- Outer half of a toy robot's hollow left leg, a glossy outside piece.
- Datum: the floor under the leg's seam; x outward, y back, z up.
- Inner half: sockets 0.8 mm deep for 4.6 mm posts at (y, z) = (-17.3, 38.3) and (16.3, 38.3), with screws from its side; a piloted boss level with the seam at (-11, 73.6), for a screw from this side.
- Foot: swings 8° each way about z 23. Its ankle face is at x 19. It is 40 mm wide at z 11. Its toe, 35 mm wide and 26 mm high, stands out in front to y -44.
- A 15 mm ankle cap sits at x 23.6, leaning 6°; its 5 mm pin passes through into the foot.
- Two fixed steel rods end in 4 mm heads at x -3.7, at (±6.5, 66). They must not work outward as the leg swings 8° about z 74.
- Worst load: 67 N outward on the foot at z 13, 10 mm under the ankle.
- 200,000 a year.

I mould this half in ABS with a 1.4 mm wall and a polished outside, drawn straight outward. It flares like a bell over the foot, with its half of an arch 44 mm wide in front to clear the toe.

The foot's 67 N pulls at z 13 and tries to lever the half off. Taking the upper screw as the pivot, and the whole moment on this half, the two lower ones share 67 x 60.6 / 35.3 = 115 N, or 58 N each. They are 2.3 mm screws in 4.6 mm posts that plug into the inner half. The upper screw sits in a 7.6 mm scoop with a 1.6 mm floor.

At the ankle a boss ends at x 19.2, 0.2 mm off the foot, with a 5.1 mm hole for the cap's pin and a leaning seat outside. Behind each rod head stands a rib 3.6 mm wide, 0.3 mm away. The heads shift about 1.4 mm as the leg swings, so the ribs stay behind them.

The model, in build123d:

```python
"""Left leg outer."""

import math
from functools import cache
from build123d import *

WALL = 1.8
LIMB_WALL = 1.4
RIB = 1.2
SKIN_DRAFT, RIB_DRAFT = 2, 0.6
PLAY = 0.1
LONG = 8
POST_D = 4.6
PILOT_D = 1.85
CLEAR_D = 2.5
SHORT_PILOT = 5.5
WELL_D, TUBE_D, WELL_FLOOR, SPIGOT = 4.8, 7, 1.6, 0.8  # a screw sits in a well, whose foot takes the post of the other half
RING_CORD = 1.5
HIP_Z = 74
ANKLE_Z = 23
ROD_Z, ROD_D = 66, 2.5
ROD_YS = (-6.5, 6.5)
ROD_HEAD_T = 0.8
HIP_SWING = 8
HIP_D = 12.5
HIP_FLATS, HIP_KEY, HIP_FLOOR, HIP_SCREW_Z = 9.8, 3.6, 3.2, 3.9  # the inner half's keyed socket for the hip shaft, its floor and its two screws
PLUG_WAY = (-3.2, 3.2, -1.6, 1.6, 0.8)  # between those screws; the motor's plug passes it
RUN = 0.2  # play of a moulded pivot
STAY_X = -5.1
STAY_T = 1
ROD_HEAD_X = STAY_X + STAY_T / 2 + PLAY
RING_BORE = 4.5
BALL_Z, LEG_FACE = 70, 7.3
HIP_BALL = [(-LEG_FACE, 12, 1.6), (0, 12.4, 0), (13, 11.9, 11.3)]
THIGH = [(45, 13.3, 13.6, 0.68), (52, 13.3, 13.7, 0.68), (57, 12.6, 13.1, 0.68), (62, 10.3, 10.9, 0.68), (66, 7, 7.6, 0.66)]
THIGH_TRIM = [(-LEG_FACE, 72, 0), (-LEG_FACE, 59.8, 0), (-20, 51.4, 0), (-20, 40, 0), (10, 40, 0), (10, 72, 0)]
THIGH_PLATE = (-8, 8, 50.2, 61, 4)
BELL = [(5, 25.6, 22.4, 0.66), (14, 26, 23.4, 0.67), (23, 25.4, 23.3, 0.68), (31, 23.8, 22.2, 0.66), (40, 20.1, 19, 0.61), (49.5, 13.6, 13.6, 0.6), (53, 10.5, 11, 0.6)]
BELL_TRIM = [(-32, 70, 0), (-32, 46, 0), (-12.4, 8.8, 0.6), (-6.5, 14, 6), (11, 13, 3), (15.6, 27, 10), (18.6, 36.8, 3), (32, 38, 0), (32, 70, 0)]
ARCH, ARCH_Z, ARCH_BACK = (22.1, 23.3), 8.3, 7  # half width and height of the opening over the toe, its middle, and how far in front of the ankle it ends
CUFF, CUFF_MIDDLE, CUFF_LEAN, CUFF_RISE, CUFF_BEVEL = (23.8, 30), 16.5, 25, 1.5, (35, 15)  # its edge is an ellipse that leans forward, bevelled at the sides and on top
SHIN_PLATE = [(-8, 32, 2), (8, 32, 2), (5, 47, 3), (-5, 47, 3)]
SLASHES = [[(-16.2, 35.3, 0.3), (-15.1, 35, 0.3), (-12.5, 37.8, 0.3), (-13.6, 38.1, 0.3)], [(-14.3, 31.7, 0.3), (-13.2, 31.4, 0.3), (-10.9, 34.1, 0.3), (-12, 34.4, 0.3)]]
HIP_SCREW, SCOOP_D = (-11, 73.6), 7.6
SPINE_Z = 52  # in the inner half, a web ties the hip's socket to the ball's wall, and a spine runs from it down to this height
LEG_SCREWS = [(y, 38.3, -SPIGOT) for y in (-17.3, 16.3)]
ANKLE_D = 15
ANKLE_SEAT = 23.6
ANKLE_TILT = 6
ANKLE_PIN = 5
ANKLE_FACE = 19
X, Y, Z = Vector(1, 0, 0), Vector(0, 1, 0), Vector(0, 0, 1)
FRONT, REAR, OUTER, INNER, UP = (X, Z, -Y), (X, Z, Y), (Y, Z, X), (Y, Z, -X), (X, Y, Z)
CUT, KEEP = Mode.SUBTRACT, Mode.INTERSECT


def tan(degrees):
    return math.tan(math.radians(degrees))


def polar(radius, degrees):
    return radius * math.cos(math.radians(degrees)), radius * math.sin(math.radians(degrees))


def at(side, u, v, w=0):
    return side[0] * u + side[1] * v + side[2] * w


def oblong(u0, u1, v0, v1, radius=0):
    return [(u0, v0, radius), (u1, v0, radius), (u1, v1, radius), (u0, v1, radius)]


def raised(points, by):
    return [(u, v + by, r) for u, v, r in points]


def contour(points, side, w, grow=0):
    """A closed outline, offset by grow: corners (u, v, radius) joined by lines, or a smooth curve through points (u, v)."""
    spots = [Vector(*p[:2]) for p in points]
    near = list(zip(spots[-1:] + spots[:-1], spots, spots[1:] + spots[:1]))
    hand = math.copysign(1, sum(b.cross(c).Z for _, b, c in near))
    place = lambda p: at(side, p.X, p.Y, w)
    if len(points[0]) == 2:
        return Wire([Edge.make_spline([place(b + ((b - a).normalized() + (c - b).normalized()).normalized().cross(Z) * hand * grow) for a, b, c in near], periodic=True)])
    corners = []
    for (a, b, c), (_, _, radius) in zip(near, points):
        into, out = (b - a).normalized(), (c - b).normalized()
        tip = b + (into + out).cross(Z) * (hand * grow / (1 + into.dot(out)))
        turn = math.atan2(into.cross(out).Z, into.dot(out))
        radius = radius and max(radius + grow * math.copysign(1, turn * hand), 0.2)
        leg, bulge = radius * abs(math.tan(turn / 2)), radius * (1 / math.cos(turn / 2) - 1)
        corners.append([place(p) for p in ((tip - into * leg, tip + (out - into).normalized() * bulge, tip + out * leg) if radius else (tip,))])
    edges = []
    for corner, following in zip(corners, corners[1:] + corners[:1]):
        if len(corner) == 3:
            edges.append(Edge.make_three_point_arc(*corner))
        edges.append(Edge.make_line(corner[-1], following[0]))
    return Wire(edges)


def prism(points, side, w0, w1, grow=0, draft=0):
    """The outline at w0 carried to w1; with a draft it narrows on the way (widens, if negative)."""
    start = contour(points, side, w0, grow)
    if not draft:
        return Solid.extrude(Face(start), side[2] * (w1 - w0))
    return Solid.make_loft([start, contour(points, side, w1, grow - abs(w1 - w0) * tan(draft))], ruled=True)


def rib(side, u0, u1, v0, v1, w0, w1):
    """A rib with its tip at w0, drafted toward its root at w1."""
    return prism(oblong(u0, u1, v0, v1), side, w0, w1, draft=-RIB_DRAFT)


def peg(side, u, v, d, w0, w1, draft=0, seam=(0.8, 0.6)):
    """A round of diameter d at w0 that runs to w1; with a draft it narrows on the way (widens, if negative)."""
    plane, length = Plane(at(side, u, v, w0), x_dir=at(side, *seam), z_dir=side[2] * (w1 - w0)), abs(w1 - w0)
    return Solid.make_cone(d / 2, d / 2 - length * tan(draft), length, plane) if draft else Solid.make_cylinder(d / 2, length, plane)


def beyond(side, w=0):
    """All that lies past the level w on that side."""
    return prism(oblong(-300, 300, -300, 300), side, w, w + 300)


def both(shape, *others):
    """What the shapes have in common."""
    for other in others:
        shape = Part() + shape.intersect(other).solids()
    return shape


def blend(rows):
    """A curve from 0 to 1 through rows of numbers that never overshoots them."""
    steps = [max(math.dist(a[:2], b[:2]), math.dist(a[2:4], b[2:4]), abs(a[4] - b[4])) for a, b in zip(rows, rows[1:])]
    rates = [[(q - p) / h for p, q in zip(a, b)] for a, b, h in zip(rows, rows[1:], steps)]
    slopes = [[2 * p * q / (p + q) if p * q > 0 else 0 for p, q in zip(a, b)] for a, b in zip(rates, rates[1:])]
    slopes = [rates[0], *slopes, rates[-1]]

    def row(share):
        s, k = share * sum(steps), 0
        while k < len(steps) - 1 and s > steps[k]:
            s, k = s - steps[k], k + 1
        t, h = s / steps[k], steps[k]
        return [(1 + 2 * t) * (1 - t) ** 2 * a + t * (1 - t) ** 2 * h * p + t * t * (3 - 2 * t) * b + t * t * (t - 1) * h * q for a, b, p, q in zip(rows[k], rows[k + 1], slopes[k], slopes[k + 1])]
    return row


def upright(rows):
    """Sections for pod() from rows (v, half width, depth, fullness)."""
    return tuple((-half, v, half, v, depth, full, full, 0.5) for v, half, depth, full in rows)


@cache
def arches(sections, count):
    """Points and outward normals of a smooth body's arches. A section (u0, v0, u1, v1, depth, fullness, fullness, crest) arches from rim to rim; a fullness of 0.55 is an ellipse, 0.9 nearly square."""
    row = blend(sections)

    def spot(share, turn):
        u0, v0, u1, v1, depth, full0, full1, crest = row(share)
        start, end = Vector(u0, v0), Vector(u1, v1)
        rim, full, t = (start, full0, turn) if turn <= 1 else (end, full1, 2 - turn)
        run = start + (end - start) * crest - rim
        handles = (rim, rim + run.normalized() * (full * depth * tan(SKIN_DRAFT)) + Z * (full * depth), rim + run * (1 - full) + Z * depth, rim + run + Z * depth)
        return sum((p * f for p, f in zip(handles, ((1 - t) ** 3, 3 * t * (1 - t) ** 2, 3 * t * t * (1 - t), t ** 3))), Vector())

    def normal(share, turn):
        return (spot(share + 0.002, turn) - spot(share - 0.002, turn)).cross(spot(share, turn + 0.002) - spot(share, turn - 0.002)).normalized()

    hand = math.copysign(1, normal(0.5, 1).Z)
    return [[(spot(i / (count - 1), k / 6), normal(i / (count - 1), k / 6) * hand) for k in range(-1, 14)] for i in range(count)]


@cache
def pod(sections, side, grow=0, count=16):
    """Half of a smooth body, offset by grow."""
    wires = []
    for i, arch in enumerate(arches(sections, count)):
        points = [spot + normal * grow for spot, normal in arch]
        if i in (0, count - 1):
            square = (arch[-2][0] - arch[1][0]).cross(Z).normalized()
            level = sum(p.dot(square) for p in points) / len(points)
            points = [p + square * (level - p.dot(square)) for p in points]
        points = [at(side, *p) for p in points]
        wires.append(Wire([Edge.make_spline(points, parameters=list(range(len(points)))), Edge.make_line(points[-1], points[0])]))
    return both(Solid.make_loft(wires), beyond(side))


def turned(half, grow=0):
    """A body of revolution about x from half its profile (x, radius, corner radius), offset by grow."""
    profile = half + [(x, -r, corner) for x, r, corner in reversed(half) if r]
    face = Face(contour(profile, UP, 0, grow)).intersect(beyond(REAR)).faces()[0]
    return Solid.revolve(face, 360, Axis.X).rotate(Axis.X, -60)


def joined(*shapes):
    return Part() + [solid for shape in shapes for solid in shape.solids()]


def within(skin, side, outlines=(), rounds=()):
    """The parts of a raised skin that lie within outlines and rounds (u, v, d)."""
    return both(skin, joined(*(prism(points, side, -1, 32, PLAY, RIB_DRAFT) for points in outlines), *(peg(side, u, v, d, -1, 32) for u, v, d in rounds)))


def oval(side, middle, halves, w0, w1, grow=0, flare=(0, 0)):
    """An ellipse about (0, middle) with these half axes at w = 0, carried from w0 to w1; each widens by its flare, in degrees."""
    def ring(w):
        wide, high = (half + w * tan(angle) + grow / math.cos(math.radians(angle)) for half, angle in zip(halves, flare))
        return Wire.make_ellipse(high, wide, Plane(at(side, 0, middle, w), x_dir=-side[1], z_dir=side[2]))
    return Solid.make_loft([ring(w0), ring(w1)], ruled=True)


def hollow(side, room, standing=()):
    """Takes out the room but for the ribs and bosses that stand in it; these may reach past the parting."""
    add(Part() + room - list(standing), mode=CUT)
    proud = [solid - beyond(side) for solid in standing if min(Vector(v).dot(side[2]) for v in solid.vertices()) < -0.01]
    if proud:
        add(proud)


def posts(side, screws, **more):
    """Posts for tapping screws, with their tips at the level w of each screw (u, v, w)."""
    return [peg(side, u, v, POST_D, w, w + 36, -1, **more) for u, v, w in screws]


def pilots(side, screws, depth=LONG - WELL_FLOOR + 0.6, d=PILOT_D):
    return [peg(side, u, v, d + 0.06, w - 0.5, w + depth, 0.5) for u, v, w in screws]


def tubes(side, screws, spigot=SPIGOT, **more):
    """The tubes that meet these posts from the other half."""
    return [peg(side, u, v, TUBE_D, -w - spigot, 40, -RIB_DRAFT, **more) for u, v, w in screws]


def wells(side, screws):
    return [peg(side, u, v, WELL_D, WELL_FLOOR - w, 40, -RIB_DRAFT) for u, v, w in screws]


def bore_wells(side, screws, spigot=SPIGOT):
    """The well for each screw's head, the hole for its shank and the socket for the post."""
    holes = [peg(side, u, v, CLEAR_D, -w - 0.5, 3 - w) for u, v, w in screws]
    add([*wells(side, screws), *holes, *(peg(side, u, v, POST_D + RUN, -w, -w - SPIGOT - 0.01) for u, v, w in screws if spigot)], mode=CUT)


def bell(side, grow=0):
    return pod(upright(BELL), side, grow)


def thigh(side, grow=0):
    body = pod(upright(THIGH), side, grow, 10)
    return both(body, prism(THIGH_TRIM, FRONT, -20, 20, grow)) if side is INNER else body


def hip_ball(side, grow=0):
    return both(turned(HIP_BALL, grow).rotate(Axis.X, -30).moved(Pos(0, 0, BALL_Z)), beyond(side))


def cuff(side, grow=0):
    """The raised band round the arch."""
    leaning = [axis.rotate(Axis.X, CUFF_LEAN) for axis in FRONT]
    return both(bell(side, CUFF_RISE + grow), oval(leaning, CUFF_MIDDLE, CUFF, -4, 24, grow, CUFF_BEVEL))


def arch(side, grow=0):
    """It blunts the cuff's edge over the toe, and tapers its two points."""
    return both(oval(FRONT, ARCH_Z, ARCH, ARCH_BACK, 30, grow), beyond(side))


def leg_skin(side, grow=0):
    return joined(bell(side, grow), cuff(side, grow), thigh(side, grow), hip_ball(side, grow))


def ankle_seat(side):
    """The plane on which an ankle cap lies, leaning with the flare."""
    out, up = polar(1, ANKLE_TILT)
    return Plane(at(side, 0, ANKLE_Z, ANKLE_SEAT), x_dir=Y, z_dir=side[2] * out + Z * up)


def hip_socket():
    """Keyed, for the end of the hip shaft."""
    floor = LEG_FACE - HIP_KEY
    return both(peg(INNER, 0, HIP_Z, HIP_D - RUN, floor, 12, -RIB_DRAFT), prism(oblong(-HIP_FLATS / 2, HIP_FLATS / 2, HIP_Z - HIP_D, HIP_Z + HIP_D), INNER, floor - 1, 13, 0.02, -RIB_DRAFT))


def hip_scoop():
    return peg(OUTER, *HIP_SCREW, SCOOP_D, WELL_FLOOR, 20, -1)


def rod_slot(y):
    """A rod's way through the inner wall; its ends stop the hip."""
    start = Vector(y, ROD_Z - HIP_Z)
    swing = HIP_SWING - math.degrees(0.18 / start.length)
    with BuildSketch(Plane.YZ.offset(-10), mode=Mode.PRIVATE) as slot:
        SlotArc(Edge.make_three_point_arc(*(start.rotate(Axis.Z, a) + Vector(0, HIP_Z) for a in (-swing, 0, swing))), ROD_D + 0.4)
    return Solid.extrude(slot.sketch.face(), X * 4.5)


def leg_half(side):
    outer = side is OUTER
    with BuildPart() as half:
        add([bell(side), cuff(side)])
        if outer:
            add(within(bell(side, 0.6), side, [SHIN_PLATE, *SLASHES]))
        add(prism(BELL_TRIM, side, 0, 30, draft=RIB_DRAFT), mode=KEEP)
        add([thigh(side), hip_ball(side), peg(side, 0, ANKLE_Z, ANKLE_D + 0.6, 18, 27, 1).split(ankle_seat(side), Keep.BOTTOM)])
        ankle = peg(side, 0, ANKLE_Z, ANKLE_PIN + 3.4, ANKLE_FACE + RUN, 30, -RIB_DRAFT)
        if outer:
            add([within(pod(upright(THIGH), side, 0.6, 10), side, [oblong(*THIGH_PLATE)]), peg(side, *HIP_SCREW, SCOOP_D + 1.2, 0, WELL_FLOOR)])
            backing = [rib(side, y - 1.8, y + 1.8, ROD_Z - RIB / 2, ROD_Z + RIB / 2, ROD_HEAD_X + ROD_HEAD_T + 0.3, 16) for y in ROD_YS]  # behind the rods' heads
            hollow(side, leg_skin(side, -LIMB_WALL), [ankle, *backing, peg(side, *HIP_SCREW, SCOOP_D + 2.6, 0, 20, -1), *posts(side, LEG_SCREWS)])
            add([hip_scoop(), peg(side, *HIP_SCREW, CLEAR_D, -1, 3), *pilots(side, LEG_SCREWS)], mode=CUT)
        else:
            lug = peg(side, *HIP_SCREW, SCOOP_D - 0.4, 0, LEG_FACE - 0.3, 1)
            add(lug)
            back = LEG_FACE - HIP_KEY - HIP_FLOOR
            cup = peg(side, 0, HIP_Z, HIP_D + 2.2, back, 12, -RIB_DRAFT)
            web = rib(side, HIP_SCREW[0], -HIP_SCREW[0] + RIB, HIP_Z - WALL / 2, HIP_Z + WALL / 2, back, 12)
            spine = rib(side, -RIB / 2, RIB / 2, SPINE_Z, HIP_Z, back, 24)
            hollow(side, leg_skin(side, -LIMB_WALL), [ankle, cup, web, spine, peg(side, *HIP_SCREW, POST_D + 0.4, 0, 10, -RIB_DRAFT), *tubes(side, LEG_SCREWS)])
            holes = [*(peg(side, 0, HIP_Z + s * HIP_SCREW_Z, CLEAR_D, 0, 6) for s in (-1, 1)), prism(raised(oblong(*PLUG_WAY), HIP_Z), side, 0, 6)]
            add([hip_socket(), *holes, *map(rod_slot, ROD_YS), *pilots(side, [(*HIP_SCREW, 0)], SHORT_PILOT)], mode=CUT)
            bore_wells(side, LEG_SCREWS)
        add([arch(side), peg(side, 0, ANKLE_Z, ANKLE_PIN + PLAY, 15, 30)], mode=CUT)
    return half.part


@cache
def make_left_leg_outer():
    return leg_half(OUTER)


def make_friction_ring():
    with BuildPart() as ring:
        Torus((RING_BORE + RING_CORD) / 2, RING_CORD / 2)
    return ring.part


ring = make_friction_ring()

result = make_left_leg_outer()
```
